On the 1.5 mm shaft of a small servo motor, this pinion drives the first wheel of the gear train: 51 teeth, module 0.3, 20° pressure angle, profile shift -0.35, at 9.2 mm centres, for a reduction of 5.1. Measured down from the shaft's tip, the wheel's 1 mm face lies between 0.25 and 1.25 and can rise by 0.2, the motor's nose begins at 2.6, and a fixed hood leaves a bore of 4.3 round the shaft. It turns at up to 18,000 rpm and passes 11 mN·m at stall, in grease, and 50,000 are used a year.

A 5.1 reduction from 51 teeth means 10 teeth here. So few would be undercut, so the profile is shifted outward by 0.4, close to the 0.42 that removes undercut altogether. The tip becomes 3.84, which clears the hood by 0.23.

The root is 2.49 across, and over the shaft that leaves a wall of 0.5. The bore is 1.48, a press of 0.02, so no key or screw has to fit in that wall. At stall the teeth carry only 11 / 1.5 = 7 N, which brass stands easily, and brass is quick to turn and hob from rod.

The pinion is 2 long and sits flush with the shaft's tip. It covers the wheel's whole face even when the wheel rises, and stays 0.6 off the motor's nose. A round broach sizes the bore, since the press depends on it.

CAD program (build123d, mm):

```python
"""Motor pinion. z runs up from its end toward the motor; the shaft's tip is at z = 2."""

from collections import namedtuple
from math import acos, cos, degrees, pi, radians, sin, tan
from build123d import *

Gear = namedtuple("Gear", "module teeth shift thinning addendum", defaults=(1,))
PRESSURE_ANGLE = 20
MOTOR_PINION = Gear(0.3, 10, 0.4, 0.015)


def pitch_d(gear):
    return gear.module * gear.teeth


def tip_d(gear):
    return gear.module * (gear.teeth + 2 * gear.addendum + 2 * gear.shift)


def root_d(gear):
    return gear.module * (gear.teeth - 2.5 + 2 * gear.shift)


MOTOR_PINION_L = 2
SHAFT_PRESS = 0.02
BREAK = 0.1
SHAFT_D = 1.5


def level(z):
    return Plane.XY.offset(z)


def disc(z, d, at=((0, 0),)):
    with BuildSketch(level(z)) as s:
        with Locations(*at):
            Circle(d / 2)
    return s.sketch


def half_section(points):
    """A section (radius, z) to turn about z."""
    with BuildSketch(Plane.XZ) as s:
        Polygon(*points, align=None)
    return s.sketch


def polar(radius, angle):
    return radius * cos(angle), radius * sin(angle)


def toothed(z, gear, outside=None, inside=None):
    """Involute teeth between two diameters; one tooth stands on +x."""
    tip, root, angle = (outside or tip_d(gear)) / 2, (inside or root_d(gear)) / 2, radians(PRESSURE_ANGLE)
    base, pitch = pitch_d(gear) / 2 * cos(angle), 2 * pi / gear.teeth
    thickness = gear.module * (pi / 2 + 2 * gear.shift * tan(angle)) - gear.thinning

    def half(r):
        roll = acos(min(base / r, 1))
        return thickness / pitch_d(gear) + tan(angle) - angle - tan(roll) + roll

    foot = base if base > root + 0.03 else root
    radii = [foot + (tip - foot) * k / 4 for k in range(5)]
    with BuildLine() as tooth:
        for side in (-1, 1):
            Spline(*[polar(r, side * half(r)) for r in radii])
            if foot > root:
                Line(polar(root, side * half(root)), polar(foot, side * half(foot)))
        ThreePointArc(polar(tip, -half(tip)), polar(tip, 0), polar(tip, half(tip)))
        ThreePointArc(polar(root, half(root)), polar(root, pitch / 2), polar(root, pitch - half(root)))
    with BuildSketch(level(z)) as s:
        make_face([edge.rotate(Axis.Z, degrees(k * pitch)) for k in range(gear.teeth) for edge in tooth.edges()])
    return s.sketch


def ring_section(bore, outside, length, edge=BREAK):
    a, b = bore / 2, outside / 2
    return [(a, 0), (b - edge, 0), (b, edge), (b, length - edge), (b - edge, length), (a, length)]


def tooth_gaps(z, gear, width):
    """What the hob takes out of a blank."""
    outside = tip_d(gear) + 0.02
    with BuildPart() as p:
        extrude(disc(z, outside + 1), width)
        extrude(toothed(z, gear, outside), width, mode=Mode.SUBTRACT)
    return p.part


MOTOR_PINION_SECTION = ring_section(SHAFT_D - SHAFT_PRESS, tip_d(MOTOR_PINION), MOTOR_PINION_L)
gear = MOTOR_PINION
section = MOTOR_PINION_SECTION

with BuildPart() as p:
    revolve(half_section(section), Axis.Z)
    add(tooth_gaps(0, gear, section[-1][1]), mode=Mode.SUBTRACT)

result = p.part
```
